In a robot's upper arm a swinging rod has to pull a straight one, which squeezes a spring. This part slides between them. Datum: the axis of the cross pin, with z towards the spring.

- Swinging rod: 20 mm thick, round eye Ø42, swings 16.3° either way below the pin.
- Cross pin: Ø25, 42 mm long, hardened; it must stay fixed here.
- Straight rod: M16, its end at z = 23.
- Guide: 50 mm bore with a PTFE lining, 120 mm long. At the top of the stroke its closed end is at z = 48.
- Stroke 58.4 mm.
- Pull up to 10.3 kN, side force up to 2.5 kN.
- No relubrication.
- 400 a year.

The part is a short piston, so it is turned from C45 and ground to 49.94 mm, which leaves 0.06 mm in the guide. It reaches from 22 mm below the pin to 44 mm above. That makes it longer than its diameter, and it stops 4 mm short of the guide's closed end.

A slot 21 mm wide takes the 20 mm rod and runs through from side to side, so that the rod can swing. It ends at z = 22, 1 mm above the rod's eye. Even with the slot's area taken off, 2.5 kN of side force gives a mean of only about 1.1 MPa on the lining.

The cheeks hold the pin in a 24.96 mm bore, a press fit, and an M6 set screw from below secures it. Each cheek bears on 10.5 mm of pin: 10,300 / (2 × 25 × 10.5) = 20 MPa. The M16 thread runs from the top into the slot and gives 21 mm of engagement.

CAD program (build123d, mm):

```python
"""Crosshead."""

import math
from functools import cache
from typing import NamedTuple
from build123d import *

BOND = 0.06
PRESS = 0.04
PITCH = {2: 0.4, 2.5: 0.45, 3: 0.5, 4: 0.7, 5: 0.8, 6: 1, 8: 1.25, 10: 1.5, 12: 1.75, 16: 2}
DRILL_POINT = 140


class Bore(NamedTuple):
    """A drilled hole. Its place lies on the face that the drill enters, with z pointing out."""

    place: Location
    d: float
    depth: float
    blind: bool = False
    thread: float = 0
    pitch: float = 0
    thread_depth: float = 0
    counterbore: tuple = ()
    countersink: float = 0
    reamed: bool = False


FLIP = Rot(0, 180, 0)


def radial(d, count, z, start=None):
    """Places round a cylinder that look outward."""
    start = 180 / count if start is None else start
    return [Rot(0, 0, start + k * 360 / count) * Pos(d / 2, 0, z) * Rot(0, 90, 0) for k in range(count)]


def tapped(places, thread, depth, blind=False, pitch=0):
    pitch = pitch or PITCH[thread]
    return [Bore(p, round(thread - pitch, 2), depth + 3 * pitch * blind, blind, thread, pitch, depth) for p in places]


def reamed(places, d, depth, blind=False):
    return [Bore(p, d, depth, blind, reamed=True) for p in places]


ROD_T = 20
PIN_D = 25
SET_SCREW = 6
CROSSHEAD_D, CROSSHEAD_BELOW, CROSSHEAD_ABOVE, CROSSHEAD_SLOT = 50, 22, 44, ROD_T + 1
PULL_ROD = 16


def corners_of(points):
    """For each point of a half section: where its corner begins and ends, its size, and the heading into it."""
    spots = [Vector(p[0] / 2, p[1]) for p in points]
    corners = []
    for k, (p, here) in enumerate(zip(points, spots)):
        size = p[2] if len(p) > 2 else 0
        back, on = (spots[k - 1] - here).normalized(), (spots[(k + 1) % len(spots)] - here).normalized()
        leg = size if size >= 0 else -size / math.tan(math.radians(back.get_angle(on)) / 2)
        corners.append((here + back * leg, here + on * leg, size, -back))
    return corners


def half_section(points):
    """The half section of a round piece, from (diameter, z) or (diameter, z, corner): a positive corner is a chamfer, a negative one a radius."""
    corners = corners_of(points)
    with BuildSketch(Plane.XZ) as sketch:
        with BuildLine():
            for (start, end, size, heading), following in zip(corners, corners[1:] + corners[:1]):
                if size > 0:
                    Line(start, end)
                elif size < 0:
                    TangentArc(start, end, tangent=heading)
                if (following[0] - end).length > 1e-6:
                    Line(end, following[0])
        make_face()
    return sketch.sketch


@cache
def hole_body(d, depth, blind, thread, thread_depth, counterbore, countersink):
    """What drill, tap and counterbore take out; a thread stands at its major diameter."""
    end, wide = -depth - (0 if blind else 0.5), thread or d
    points = [(0, 0.5), (wide, 0.5)]
    if counterbore:
        points = [(0, 0.5), (counterbore[0], 0.5), (counterbore[0], -counterbore[1]), (wide, -counterbore[1])]
    if countersink:
        points = [(0, 0.5), (countersink + 1, 0.5), (wide, (wide - countersink) / 2)]
    if blind:
        points += [(thread, -thread_depth), (d, -thread_depth)] * bool(thread) + [(d, end), (0, end - d / 2 / math.tan(math.radians(DRILL_POINT / 2)))]
    else:
        points += [(wide, end), (0, end)]
    with BuildPart() as body:
        revolve(half_section(points))
    return body.part


def drill(holes):
    """Cuts the holes into the piece that is being built."""
    add([h.place * hole_body(h.d, h.depth, h.blind, h.thread, h.thread_depth, h.counterbore, h.countersink) for h in holes], mode=Mode.SUBTRACT)


def finished(builder, holes=(), section=()):
    """The finished piece; it keeps a list of its holes and its turned section."""
    piece = builder.part
    piece.holes, piece.section = list(holes), section
    return piece


def wrist_pin_screw(z):
    return [Pos(0, CROSSHEAD_SLOT / 2 + 6, -z) * FLIP]


d = CROSSHEAD_D - BOND
holes = reamed(radial(d, 1, 0, 90), PIN_D - PRESS, d) + tapped([Pos(0, 0, CROSSHEAD_ABOVE)], PULL_ROD, CROSSHEAD_ABOVE - CROSSHEAD_BELOW)
holes += tapped(wrist_pin_screw(CROSSHEAD_BELOW), SET_SCREW, CROSSHEAD_BELOW - PIN_D / 2 + 0.5)
section = [(0, -CROSSHEAD_BELOW), (d, -CROSSHEAD_BELOW, 1), (d, CROSSHEAD_ABOVE, 1), (0, CROSSHEAD_ABOVE)]
with BuildPart() as crosshead:
    revolve(half_section(section))
    Box(2 * d, CROSSHEAD_SLOT, 2 * CROSSHEAD_BELOW, mode=Mode.SUBTRACT)
    drill(holes)

result = finished(crosshead, holes, section)
```
